- A slanting light beam tells a load port that a wafer box stands on its stage. Hold the receiver at the beam's upper end.
- Datum: a point on the beam's axis, 10 mm before the front face of the upright plate that carries the part.
- From there the beam runs down through a slot in the deck, 205 mm to the left, 337 mm toward the aisle and 398.5 mm below.
- The receiver is an M4 threaded head with 13 mm of thread. Its hexagon, 5 mm across flats and 3 mm high, sits at the upper end, and the lead leaves there.
- The upright has a pocket behind the datum, from 34 mm to the left to 2 mm to the right of it. The nearest face that can carry the part lies further right.
- A sheet guard's back is 27 mm before the upright.
- No load but the 1 g head; wiped with isopropanol; 300 a year.

The beam leans 45° from the vertical and sideways as well, so the angle is cut into the part and needs no setting. It is a plain block of 6061-T6, 38 × 20 × 12 mm, milled and anodised. Only the receiver's hole is tilted.

- **Hole:** M4, along the line to the deck slot. A spot face at each end, 9 mm above and 6 mm below, squares the slanting hole and leaves 10 mm of thread between. The hexagon seats on the upper one.
- **Thickness, 12 mm:** the hexagon's corners reach 5.6 mm from the block's middle plane, and the rim of the lower spot face 5.7 mm. At 6 mm half thickness the hexagon keeps its full seat; a 10 mm block would cut it open.
- **Screws to one side:** the pocket leaves nothing to screw to behind the receiver. Two M3 × 25 therefore stand 13 and 23 mm to its right, with 5 mm of thread in the upright.
- **Heads:** they stand 3 mm proud of the block and clear the guard by 4 mm.
- **Upper spot face, 9 mm:** the hexagon measures 5.8 mm over the corners and is sunk in it. A 6 mm spot face would leave 0.1 mm round it, and the receiver could not be tightened. 9 mm leaves 1.6 mm, so that a 5 mm tube spanner, slipped over the lead before its plug is on, reaches the hexagon before the block goes onto the upright. The wider rim runs out through the block's top and nicks the upper edge of its back by 1.1 mm, outside the hexagon's seat.

CAD program (build123d, mm):

```python
"""Receiver block."""

import math
from itertools import product as every
from build123d import *

UP, DOWN, FRONT, REAR, LEFT, RIGHT = (Vector(v) for v in ((0, 0, 1), (0, 0, -1), (0, -1, 0), (0, 1, 0), (-1, 0, 0), (1, 0, 0)))
ZERO = Vector(0, 0, 0)
HIGH = (Align.CENTER, Align.CENTER, Align.MAX)
CUT = Mode.SUBTRACT
PITCH = {2.5: 0.45, 3: 0.5, 4: 0.7, 5: 0.8, 6: 1, 8: 1.25, 12: 1.75}
CLEAR = {2.5: 2.9, 3: 3.4, 4: 4.5, 5: 5.5, 6: 6.6, 8: 9}
COUNTERBORE = {3: 6.5, 4: 8, 5: 10, 6: 11, 8: 15}
FLAT_HEAD = 2.24  # ISO 10642: head diameter over thread diameter


def both(half, middle=0):
    return (middle - half, middle + half)


def spots(x, y, z):
    """Every point that these coordinates give; each is one number or several."""
    return [Vector(p) for p in every(*[v if isinstance(v, tuple) else (v,) for v in (x, y, z)])]


def on(points, way=UP, along=None, at=ZERO):
    """A place at each point, with its z along way and its x along along; at is the datum of the points."""
    along = along or (REAR if abs(way.X) > 0.99 else RIGHT - way * way.X)
    return [Plane(at + p, x_dir=along, z_dir=way).location for p in points]


def bore(points, way, d, depth, at=ZERO):
    """Holes into a face that looks along way."""
    with Locations(*on(points, way, at=at)):
        Cylinder(d / 2, depth, align=HIGH, mode=CUT)


def blind_thread(points, way, m, depth, at=ZERO):
    """Tapped holes, drilled three pitches deeper than their thread."""
    bore(points, way, m, depth, at)
    bore(points, way, round(m - PITCH[m], 1), depth + 3 * PITCH[m], at)


class Screws:
    """A pattern of screws. The points lie in the joint face, way points to the heads, grip is what they clamp, sink the counterbore."""

    def __init__(self, kind, m, length, points, way, grip, sink=0):
        self.kind, self.m, self.length, self.points, self.way, self.grip, self.sink = kind, m, length, points, way, grip, sink

    def heads(self, sunk=0):
        return [p + self.way * (self.grip - sunk) for p in self.points]

    def clear(self, at=ZERO):
        bore(self.heads(), self.way, CLEAR[self.m], self.grip, at)
        if self.sink:
            bore(self.heads(), self.way, COUNTERBORE[self.m], self.sink, at)
        if self.kind == "Flat":
            with Locations(*on(self.heads(), self.way, at=at)):
                Cone(self.m / 2, FLAT_HEAD * self.m / 2, (FLAT_HEAD - 1) * self.m / 2, align=HIGH, mode=CUT)

    def tap(self, at=ZERO, through=0):
        if through:
            bore(self.points, self.way, self.m, through, at)
        else:
            blind_thread(self.points, self.way, self.m, math.ceil(2 * (self.length - self.grip + self.sink + 1.5 * PITCH[self.m])) / 2, at)


EYE_M = 4
EYE_L = 16
BASE = Vector(0, 0, 860)  # top of the plate under the deck
FACE = -2  # the upright's front
DECK_T = 3
PRESENCE_EYE = Vector(-189, -349, DECK_T / 2)
PRESENCE_TOP = Vector(16, -12, 1260)  # the receiver's place; this beam sees a box on the stage
PRESENCE_WAY = (PRESENCE_TOP - BASE - PRESENCE_EYE).normalized()
PRESENCE_BLOCK_H = 12
RECEIVER_SCREWS = Screws("Cap", 3, 25, spots((13, 23), FACE - PRESENCE_TOP.Y, 0), FRONT, 20)


def block(x, y, z, mode=Mode.ADD):
    with Locations((sum(x) / 2, sum(y) / 2, sum(z) / 2)):
        Box(abs(x[1] - x[0]), abs(y[1] - y[0]), abs(z[1] - z[0]), mode=mode)


def slanted_eye():
    """The presence beam's tapped hole through the origin, with a spot face at each end."""
    bore([PRESENCE_WAY * EYE_L], PRESENCE_WAY, EYE_M, 2 * EYE_L)
    for way, d in ((PRESENCE_WAY, 9), (-PRESENCE_WAY, 6)):  # the upper one takes a tube spanner round the hexagon
        bore([way * (EYE_L + 5)], way, d, EYE_L)


with BuildPart() as holder:
    block((-10, 28), both(RECEIVER_SCREWS.grip / 2), both(PRESENCE_BLOCK_H / 2))
    slanted_eye()
    RECEIVER_SCREWS.clear()

result = holder.part
```
